- Couples a robot arm's upright shaft to the hollow link round it and leads vacuum into the link's hose. 300 a year, 15 to 35 °C.
- Heights count from the shaft's end; 0° points at the elbow.
- Shaft: 20 mm, central port with a face O-ring. On a 14 mm circle: four M3 threads from 45°, two 3 mm dowels at 90 and 270°, 5.5 proud.
- Bearing, flush with the shaft: inner ring to 23.8 mm. A contact washer, 28 x 31.6 mm, bridges its outer ring to this part at height 1.
- A fixed pulley, 58.8 mm across, ends at 0.
- Link: 77 mm recess, ledge at 1 from radius 31.5; M2.5 threads at radius 34.75, 80 to 280° every 50°.
- Lid: lies at 6, M2.5 screw 22 mm out at 180°.
- Hose barb: 2.5 mm stem, at 3.5, towards 0°.
- Loads: 23 N m; the belt pulls the link shaftwards with about 1.1 kN.

The plate has to reach over a pulley that stands still, so it is a 5 mm disc held at its rim, 1 mm above the pulley. A boss comes down that last millimetre; its end, 23.5 mm across, touches only the shaft and the bearing's inner ring. A second step, 27.6 mm across, centres the contact washer.

Two dowels carry the torque, 23 / 0.014 = 1.64 kN each, and share the belt's pull, 0.55 kN each. Both forces run along the link, so on one dowel they add up to 2.19 kN, or 2,190 / (3 x 5.5) = 133 MPa on its hole. 6061-T6 bears that.

Towards the elbow the disc is cut flat, 16 mm from the axis, which gives the hose barb a square face. The passage turns from the centre into it. Because the cut lies beyond the axis, the rim still wraps 229° of the recess and holds the link both ways along the belt's pull.

All heads are countersunk, since the lid lies on top. I mill rim, boss and dowel holes in one set-up, so that link and shaft share one axis.

CAD program (CadQuery, mm):

```python
"""Shoulder plate. Reaches over the shoulder pulley and joins the reach shaft to the inner link."""

import math
import cadquery as cq


def polar(r, angle, about=(0, 0)):
    return about[0] + r * math.cos(math.radians(angle)), about[1] + r * math.sin(math.radians(angle))


def circle_of(d, count, start=0, about=(0, 0)):
    return [polar(d / 2, start + 360 * k / count, about) for k in range(count)]


CLEAR = {2.5: 2.9, 3: 3.4}
FLAT_HEAD = 2.24  # head of an ISO 10642 screw, in thread diameters
FIT = 0.04  # play of a pilot, off the shaft
GRIP = 0.01  # play of the dowels in this plate; they sit fast in the shaft
DRILL_POINT = 0.3  # length of a 118 degree point, in drill diameters
INNER_TOP = 448
INNER_LID_T = 2
INNER_LID_Z = INNER_TOP - INNER_LID_T
SHOULDER_LID_SCREW = [(-22, 0)]
INNER_PULLEY_TOP = 440
SHOULDER_PLATE_D, SHOULDER_BOSS_D, SHOULDER_PLATE_Z, SHOULDER_PLATE_FLAT, SHOULDER_PORT_Z = 77, 23.5, 441, 16, 443.5
SHOULDER_RIM_SCREWS = [polar(34.75, a) for a in range(80, 281, 50)]
SHAFT_SCREWS = circle_of(14, 4, 45)
SHAFT_DOWELS = circle_of(14, 2, 90)
SHAFT_DOWEL = 3
SHOULDER_CONTACT = (28, 31.6, 0.2, SHOULDER_PLATE_Z - INNER_PULLEY_TOP)
CONTACT_PLAY, CONTACT_STEP = 0.4, 0.5  # of the step that centres it
NIPPLE_D = 2.5
NIPPLE_IN = 3.5
PASSAGE_D = 1.6
PORT_D = 2.5


def blind(plane, d, depth):
    """A drilled hole that ends in the drill's point. It runs along the plane's y axis."""
    return (
        cq.Workplane(plane)
        .polyline([(0, 0), (d / 2, 0), (d / 2, depth), (0, depth + DRILL_POINT * d)])
        .close()
        .revolve(360, (0, 0, 0), (0, 1, 0))
    )


def pilot_d(d):
    return round(d - 0.2, 1)


z, height = INNER_PULLEY_TOP, INNER_LID_Z - INNER_PULLEY_TOP
boss_r = SHOULDER_BOSS_D / 2
step_r = (SHOULDER_CONTACT[0] - CONTACT_PLAY) / 2
plate_r = (SHOULDER_PLATE_D - FIT) / 2
step_z = SHOULDER_PLATE_Z - CONTACT_STEP - z
plate_z = SHOULDER_PLATE_Z - z

plate = (
    cq.Workplane("XZ")
    .polyline([
        (0, 0), (boss_r, 0), (boss_r, step_z), (step_r, step_z),
        (step_r, plate_z), (plate_r, plate_z), (plate_r, height), (0, height),
    ])
    .close()
    .revolve(360, (0, 0, 0), (0, 1, 0))
)
plate = plate.cut(
    cq.Workplane("XY", origin=(SHOULDER_PLATE_FLAT, 0, 0))
    .box(SHOULDER_PLATE_D, SHOULDER_PLATE_D, height, centered=(False, True, False))
)

# For ISO 10642 heads, flush.
plate = (
    plate.faces(">Z").workplane(origin=(0, 0, 0))
    .pushPoints(SHAFT_SCREWS).cskHole(CLEAR[3], FLAT_HEAD * 3, 90)
    .faces(">Z").workplane(origin=(0, 0, 0))
    .pushPoints(SHOULDER_RIM_SCREWS).cskHole(CLEAR[2.5], FLAT_HEAD * 2.5, 90)
    .faces(">Z").workplane(origin=(0, 0, 0))
    .pushPoints(SHOULDER_LID_SCREW).hole(2.5)
    .faces(">Z").workplane(origin=(0, 0, 0))
    .pushPoints(SHAFT_DOWELS).hole(SHAFT_DOWEL + GRIP)
)

plate = plate.cut(blind(cq.Plane.named("XZ"), PORT_D, SHOULDER_PORT_Z + 0.6 - z))

# A blind reamed hole, with room for the reamer's lead and its chips.
mouth = (SHOULDER_PLATE_FLAT, 0, SHOULDER_PORT_Z - z)
inward = cq.Plane(origin=mouth, xDir=(0, 1, 0), normal=(0, 0, 1))
seat = cq.Workplane("YZ", origin=mouth).circle(NIPPLE_D / 2).extrude(-(NIPPLE_IN + 0.5))
plate = (
    plate.cut(seat)
    .cut(blind(inward, pilot_d(NIPPLE_D), NIPPLE_IN + 0.5 + 0.6))
    .cut(blind(inward, PASSAGE_D, SHOULDER_PLATE_FLAT))
)

result = plate
```
